- Three of these planets carry the final, slowest stage of a 16 mm planetary gearhead.
- Mesh: module 0.3, 20° pressure angle; between a 15-tooth steel sun and a 45-tooth steel ring, 4.5 from the axis.
- Each turns on a fixed, hardened and ground pin, 2.01 diameter.
- Datum: the carrier's rear face. The pin stands 3.5 out of it, and the previous carrier's face is 3.7 away.
- Stalled, the sun pushes each planet with 10 N at the pitch circle, and the pin takes 17 N. Speed on the pin is about 260 rpm.
- The stage is slid into mesh endways by hand, inside a closed ring.
- Greased for life, up to about 90 °C.
- 1,500 a year.

The bore is the bearing, so the gear is phosphor bronze running straight on the hard pin. A hardened steel planet would need its 2 mm bore ground, which we can't do, and a bush would eat into the 0.86 mm between bore and tooth root.

Bar is turned and bored, then hobbed with 15 teeth. Each tooth is 0.02 mm thin at the pitch circle for backlash. The bore is 2.03 mm, which leaves 0.02 mm for grease.

The gear is 3.5 mm wide and fills the pin's length. With 3.1 mm of full tooth, bending at stall is 10 / (3.1 × 0.3 × 0.29) = 37 MPa, and the pin presses with about 17 / (2 × 3) = 2.8 MPa. Both are light for bronze.

Chamfers of 0.2 mm on the tooth ends let the stage find its mesh by hand.

The part in CadQuery (millimetres):

```python
"""Output planet. z = 0 is its end toward the previous carrier, 3.6 from the output carrier's rear face; z points toward that face."""

import math
import cadquery as cq

EDGE = 0.15  # chamfer on the bore's ends
MODULE, PRESSURE_ANGLE, BACKLASH = 0.3, 20, 0.02  # the finest hob
SUN_TEETH = 15
GEAR_D = MODULE * (SUN_TEETH + 2)
TOOTH_LEAD_IN = 0.2  # on the teeth's ends, which are slid into mesh by hand
PLANET_BORE = 2.03
WIDE = 3.5


def polar(radius, degrees):
    return (radius * math.cos(math.radians(degrees)), radius * math.sin(math.radians(degrees)))


def involute_teeth(teeth, root_d, tip_d, thinner):
    """An outline with involute teeth, the first on +x. thinner: taken off each tooth on the pitch circle."""
    pitch_r = MODULE * teeth / 2
    base_r = pitch_r * math.cos(math.radians(PRESSURE_ANGLE))

    def unwound(r):
        angle = math.acos(min(base_r / r, 1))
        return math.tan(angle) - angle

    def half(r):
        return math.degrees((math.pi * MODULE / 2 - thinner) / 2 / pitch_r + unwound(pitch_r) - unwound(r))

    root_r, tip_r, step = root_d / 2, tip_d / 2, 360 / teeth
    foot_r = max(root_r, base_r)
    outline = cq.Workplane("XY").moveTo(*polar(root_r, -half(root_r)))
    for k in range(teeth):
        middle = k * step
        if foot_r > root_r:
            outline = outline.lineTo(*polar(foot_r, middle - half(foot_r)))
        outline = (
            outline
            .threePointArc(polar(pitch_r, middle - half(pitch_r)), polar(tip_r, middle - half(tip_r)))
            .threePointArc(polar(tip_r, middle), polar(tip_r, middle + half(tip_r)))
            .threePointArc(polar(pitch_r, middle + half(pitch_r)), polar(foot_r, middle + half(foot_r)))
        )
        if foot_r > root_r:
            outline = outline.lineTo(*polar(root_r, middle + half(root_r)))
        outline = outline.threePointArc(
            polar(root_r, middle + step / 2), polar(root_r, middle + step - half(root_r))
        )
    return outline.close()


def bored_blank(width, bore):
    return (
        cq.Workplane("XY")
        .circle(GEAR_D / 2)
        .extrude(width)
        .faces("|Z")
        .edges()
        .chamfer(TOOTH_LEAD_IN)
        .faces(">Z")
        .workplane(origin=(0, 0, width))
        .hole(bore)
        .edges(cq.selectors.RadiusNthSelector(0))
        .chamfer(EDGE)
    )


teeth = involute_teeth(SUN_TEETH, MODULE * (SUN_TEETH - 2.5), GEAR_D, BACKLASH).extrude(2 * WIDE, both=True)

result = bored_blank(WIDE, PLANET_BORE).intersect(teeth)
```
